Design an air bellows that pushes two discs apart in one section of a bending arm. An arm has eight of them in a row, so 2,400 a year.

In the stowed pose the discs' mid-planes stand 22.5° apart, and the bellows' axis follows an arc of 75 mm radius between them, 29.5 mm long. The arm spends most of its life like that. In work the length on the axis goes up to 52 mm when straight, and the bend can reverse at full stroke, which takes the far side to 68 mm.

Each disc has a 22.3 mm hole with a groove inside, 24.6 mm across and reaching 1 mm from the mid-plane. The next bellows meets yours there, and the two must seal on each other and come apart by hand. We need 80 N at 170 kPa. Neighbours leave 31.7 mm diameter. We have no blow moulding.

The bellows should lie unstrained where it spends its life, so it is moulded in the stowed 22.5° curve. TPU of 95 Shore A holds the pressure and still stretches off a mandrel: the core's 29.6 mm crests pass a 20.6 mm neck, a stretch of 44%.

Folds run between 22 and 31 mm diameter, which leaves 0.35 mm to the nearest neighbour. The effective area is about 523 mm², which gives 89 N at 170 kPa.

Seven folds make 14 flanks of 4.5 mm, which with the lands at their turns come to about 80 mm of wall. The longest side needs 68 mm less the two 2.5 mm cuffs, so the folds open without being drawn flat. Walls are 0.7 mm on the short side, which still leaves gaps between folds there, where each flank has 1.3 mm. On the long side they are 0.8 mm.

Each cuff ends in a bead 24.4 mm across and 1.2 mm thick. It snaps into the groove and is squeezed to 1 mm against the next one, so the joint needs no glue.

The part in CadQuery (millimetres):

```python
"""Inner muscle: the air bellows on the inside of the stowed bend. The origin is on its axis, midway between the two discs; the bend's centre is at x = -75."""

import math
import cadquery as cq

BEND_R = 102
SECTIONS = 8
ARC = 180 / SECTIONS
COLUMN_R, COLUMN_ANGLES = 27, (60, 180, 300)  # three columns of air muscles push the discs apart; this one is in the column at 180 degrees
MUSCLE_D, MUSCLE_FOLDS, MUSCLE_LAND, FOLD_WALL = 31, 7, 0.5, 0.7  # TPU of 95 Shore A
CUFF_D, CUFF = 22, 2.5
BEAD_D = 24.4
BEAD_T = 1.2


def polar(r, angle):
    return r * math.cos(math.radians(angle)), r * math.sin(math.radians(angle))


def on_arc(radius, angle):
    """The frame that far round a bend; -z points on toward the tip."""
    return cq.Location((-radius, 0, 0)) * cq.Location((0, 0, 0), (0, 1, 0), angle) * cq.Location((radius, 0, 0))


def hoop(place, r):
    return cq.Wire.makeCircle(r, cq.Vector(0, 0, 0), cq.Vector(0, 0, 1)).moved(place)


def pleats(root_d, crest_d, folds, wall, land, tight):
    """Outer and inner line of a row of folds, as (share of the length, shift along it, radius). Each turn has a land; tight is the length on the short side."""
    steps = 2 * folds
    lean = math.atan2(tight / steps - land - wall, (crest_d - root_d) / 2)
    half_lands = land / 2, land / 2 + wall * math.tan(math.pi / 4 - lean / 2)
    turns = [(k, side) for k in range(steps + 1) for side in (-1, 1)][1:-1]
    return [[(k / steps, side * half_lands[(k + inner) % 2], (crest_d if k % 2 else root_d) / 2 - inner * wall) for k, side in turns] for inner in (0, 1)]


def with_ends(end, rows):
    """end: (distance from the end face, radius), the same at both ends."""
    return [*[(0, s, r) for s, r in end], *rows, *[(1, -s, r) for s, r in end[::-1]]]


def muscle_hoops(column):
    """Outer and inner sections of a muscle in that column."""
    radius = BEND_R + polar(COLUMN_R, COLUMN_ANGLES[column])[0]
    tight = math.radians(ARC) * (radius - MUSCLE_D / 2) - 2 * CUFF
    outer, inner = [[(s, shift + CUFF * (1 - 2 * s), r) for s, shift, r in rows] for rows in pleats(CUFF_D, MUSCLE_D, MUSCLE_FOLDS, FOLD_WALL, MUSCLE_LAND, tight)]
    beaded = with_ends([(0, BEAD_D / 2), (BEAD_T - 0.05, BEAD_D / 2), (BEAD_T, CUFF_D / 2)], outer), with_ends([(0, CUFF_D / 2 - FOLD_WALL)], inner)
    return [[hoop(on_arc(radius, ARC * (s - 0.5)) * cq.Location((0, 0, -shift)), r) for s, shift, r in rows] for rows in beaded]


def curved_bellows(outer, inner):
    body = cq.Workplane(obj=cq.Solid.makeLoft(outer, True))
    return body.cut(cq.Workplane(obj=cq.Solid.makeLoft(inner, True)))


result = curved_bellows(*muscle_hoops(1))
```
